A costume gauntlet makes mist from a damp sponge wick on each flank. The wick needs a tube that holds it, and the wearer must be able to change it by hand.

Distances run forward from the clamp's seat face.
- Spigot on the clamp: 11.6 mm across, 5 mm long. Two opposite lugs, 12.9 mm over their crests, which are 0.8 mm wide, with their rear edges at 2.8 mm. They follow a right-hand helix of 2.4 mm lead over 30°, with 45° flanks.
- Wick: 10 mm sponge, from 13.4 mm behind the face to 60 mm ahead. The clamp grips it over 18.4 mm in a 9.4 mm bore.
- The wick must come away with the tube, not stay in the clamp.
- At least 20 mm of it stays bare at the tip.
- 21 mm is free ahead of the wick for drawing it out.
- The tube is wet in use and must not work loose.
- 300 a year.

Whichever piece grips more of the sponge keeps it. The clamp holds 18.4 mm, so the tube holds about 33 mm in a bore of the same 9.4 mm. Turned and pulled, it brings the wick along. It ends 40 mm ahead of the face, which leaves 20 mm of wick bare.

The rear is a 12 mm socket over the spigot. Two slots, 40° wide, let the lugs in, and helical grooves draw the tube against its seat in a quarter turn, with 45° to spare for wear and print error. At 2.4 mm lead the ramp rises only about 3.6°, so friction keeps it locked.

Outside it is 15 mm round the socket, tapering to 13.8 mm and then stepping down to 13 mm for the last 13 mm. Over the grooves 0.9 mm of wall remains, which is the thin spot.

It is ABS, printed standing on its nose, so the bore and socket are round and the grooves' 45° flanks need no support. I print it solid, because water would creep into a sparse filling.

The part in FreeCAD (millimetres):

```python
"""Mist tube. A quarter turn draws it against the clamp. It grips more of the wick than the clamp does, so that both come off together.
The wick's axis is y, and forward is -y; the clamp's seat face lies at y = -8."""

import FreeCAD as App
import Part
from FreeCAD import Vector

PLAY = 0.3
TUBE_D = 15
TUBE_NOSE_D = 13
TUBE_NOSE = -48
TUBE_STEP = -35
WICK_D = 10
WICK_SQUEEZE = 0.6
TUBE_SEAT, SPIGOT_D, SPIGOT_L, SPIGOT_PLAY = -8, 11.6, 5, 0.4  # the tube slips on this spigot, and twists off with its wick
BAYONET_D, BAYONET_Y, BAYONET_CREST, BAYONET_ARC = 12.9, -10.8, 0.8, 30  # over its two lugs; the rear edge and the width of their crests; their angle
BAYONET_LEAD, BAYONET_TURN, BAYONET_SPARE, BAYONET_ENTRY = 2.4, 90, 45, 40  # the ramps' lead; degrees to lock, left beyond that, and of each entry slot
ORIGIN, AXIS = Vector(0, 0, 0), Vector(0, 1, 0)


def outline(points):
    return Part.makePolygon([Vector(x, y, 0) for x, y in points + points[:1]])


def at_lugs(shape, angle):
    """Two copies about the wick's axis, turned so far from each lug."""
    return [shape.rotated(ORIGIN, AXIS, angle + lug) for lug in (90, 270)]


def bayonet(start, end, play=0, width=BAYONET_CREST):
    """Two lugs, or their grooves, along a right-hand helix; the flanks slope at 45 degrees, and the rear one bears."""
    root, crest = SPIGOT_D / 2 - PLAY, (BAYONET_D + play) / 2
    rear, depth = BAYONET_Y - play / 2 + BAYONET_LEAD * end / 360, crest - root
    section = [(root, rear - width - depth), (crest, rear - width), (crest, rear), (root, rear + depth)]
    # The ramp runs forward, from its end at the entry slot
    ramp = Part.makeHelix(BAYONET_LEAD, BAYONET_LEAD * (end - start) / 360, root)
    ramp.Placement = App.Placement(Vector(0, rear, 0), App.Rotation(Vector(1, 0, 0), 90))
    return at_lugs(Part.Wire(ramp).makePipeShell([outline(section)], True, True), end)


grip, socket, floor = (WICK_D - WICK_SQUEEZE) / 2, (SPIGOT_D + SPIGOT_PLAY) / 2, TUBE_SEAT - SPIGOT_L - PLAY
profile = [(socket, TUBE_SEAT), (socket, floor), (grip, floor - socket + grip), (grip, TUBE_NOSE + 0.5), (grip + 0.5, TUBE_NOSE), (TUBE_NOSE_D / 2, TUBE_NOSE),
           (TUBE_NOSE_D / 2, TUBE_STEP), (TUBE_NOSE_D / 2 + 0.4, TUBE_STEP + 0.4), (TUBE_D / 2, floor - 2), (TUBE_D / 2, TUBE_SEAT)]
tube = Part.Face(outline(profile)).revolve(ORIGIN, AXIS, 360)

# Two slots let the clamp's lugs in to the ramps
entry, deep = BAYONET_TURN - BAYONET_ENTRY / 2, (BAYONET_D + PLAY) / 2
for groove in bayonet(-BAYONET_SPARE - BAYONET_ARC / 2, entry, PLAY, BAYONET_CREST + BAYONET_LEAD * BAYONET_TURN / 360):
    tube = tube.cut(groove)
slot = [(grip, floor), (deep, floor), (deep, TUBE_SEAT), (grip, TUBE_SEAT)]
for opening in at_lugs(Part.Face(outline(slot)).revolve(ORIGIN, AXIS, BAYONET_ENTRY), entry):
    tube = tube.cut([opening], 1e-4)  # the tolerance joins each slot to the end of its groove

result = tube.removeSplitter()
Part.show(result)
```
